- First sun gear of a small planetary gear motor, fixed on the shaft of a bought can motor.
- Datum: the can's front face. The 2.0 mm shaft ends 4.2 mm out. Over its last 2.2 mm it has a flat, 1.5 mm across the flat. The can's bearing boss reaches 1.6 mm out.
- Three nylon planets lie from 2.0 to 4.4 mm out, centred 4.8 mm from the axis: 13 teeth, module 0.4, 25° pressure angle.
- A turning disc faces it 4.5 mm out. The disc floats 0.2 mm either way along the axis, the motor's shaft 0.1 mm.
- 7,700 rpm; up to about 7 N mm at stall, in both directions.
- Greased, closed case; never serviced. 20,000 a year.

With the planets given, the centre distance leaves 11 teeth. At 25° they escape undercut: the limit is 2 × 0.9 / sin² 25° = 10 teeth for an addendum of 0.9 module.

The pinion is 2.4 mm long, as wide as the planets. It covers the whole flat and butts against the flat's shoulder, so the press sets its place, 0.1 mm clear of the disc in mid-play. The float of shaft and disc can close that gap; straight teeth give no thrust and the disc can move away, so the two then only brush in the grease. The shaft ends 0.2 mm inside it.

The D-shaped bore is 0.04 mm under the shaft. The flat carries the torque and the press only keeps the pinion from creeping. About 0.7 mm remains between bore and tooth root.

Each planet takes 7 / (3 × 2.2) = 1.1 N, which is light for moulded acetal, and acetal runs well on nylon. Teeth and bore lie in the same mould half, so they stay concentric.

The part in build123d (millimetres):

```python
"""Pinion. The first sun, pressed on up to the shoulder of the shaft's flat, which it covers.
z = 0 is its outer end, 4.4 mm out from the can's front face; +Z points toward the can."""

import math
from build123d import *

MODULE, PRESSURE = 1.0, 20
BACKLASH = 0.1  # off each tooth's thickness
FINE_MODULE, FINE_PRESSURE, FINE_BACKLASH = 0.4, 25, 0.04
SUN_Z = 11
PLANET_W = 2.4
SHAFT_D = 2.0
SHAFT_FLAT = 1.5
PRESS = 0.04


def polar(radius, degrees):
    return radius * math.cos(math.radians(degrees)), radius * math.sin(math.radians(degrees))


def teeth(count, module=MODULE, pressure=PRESSURE, shift=0.0, backlash=BACKLASH, addendum=0.9, dedendum=1.25, first=0.0):
    """An involute gear's outline; `first` is the angle of its first tooth."""
    angle = math.radians(pressure)
    pitch = module * count / 2
    base, tip, root = pitch * math.cos(angle), pitch + module * (addendum + shift), pitch - module * (dedendum - shift)
    thickness = module * (math.pi / 2 + 2 * shift * math.tan(angle)) - backlash

    def half(radius):
        roll = math.acos(min(base / radius, 1))
        return math.degrees(thickness / (2 * pitch) + math.tan(angle) - angle - math.tan(roll) + roll)

    start = max(base, root)
    flank = [start, start + 0.45 * (tip - start), tip]
    with BuildSketch() as sketch:
        with BuildLine():
            for k in range(count):
                at, ahead = first + 360 * k / count, first + 360 * (k + 1) / count
                for side in (-1, 1):
                    ThreePointArc(*[polar(r, at + side * half(r)) for r in flank])
                    if root < start:
                        Line(polar(root, at + side * half(root)), polar(start, at + side * half(start)))
                Line(polar(tip, at - half(tip)), polar(tip, at + half(tip)))
                Line(polar(root, at + half(root)), polar(root, ahead - half(root)))
        make_face()
    return sketch.sketch


def fine_teeth(count, **form):
    return teeth(count, FINE_MODULE, FINE_PRESSURE, **{"backlash": FINE_BACKLASH, **form})


def flatted(under=0.0):
    """The can motor's shaft across its flat."""
    with BuildSketch() as sketch:
        Circle((SHAFT_D - under) / 2)
        with Locations((SHAFT_FLAT - (SHAFT_D + under) / 2, 0)):
            Rectangle(SHAFT_D, SHAFT_D, align=(Align.MIN, Align.CENTER), mode=Mode.SUBTRACT)
    return sketch.sketch


with BuildPart() as piece:
    extrude(fine_teeth(SUN_Z), PLANET_W)
    extrude(flatted(PRESS), PLANET_W, mode=Mode.SUBTRACT)

result = piece.part
```
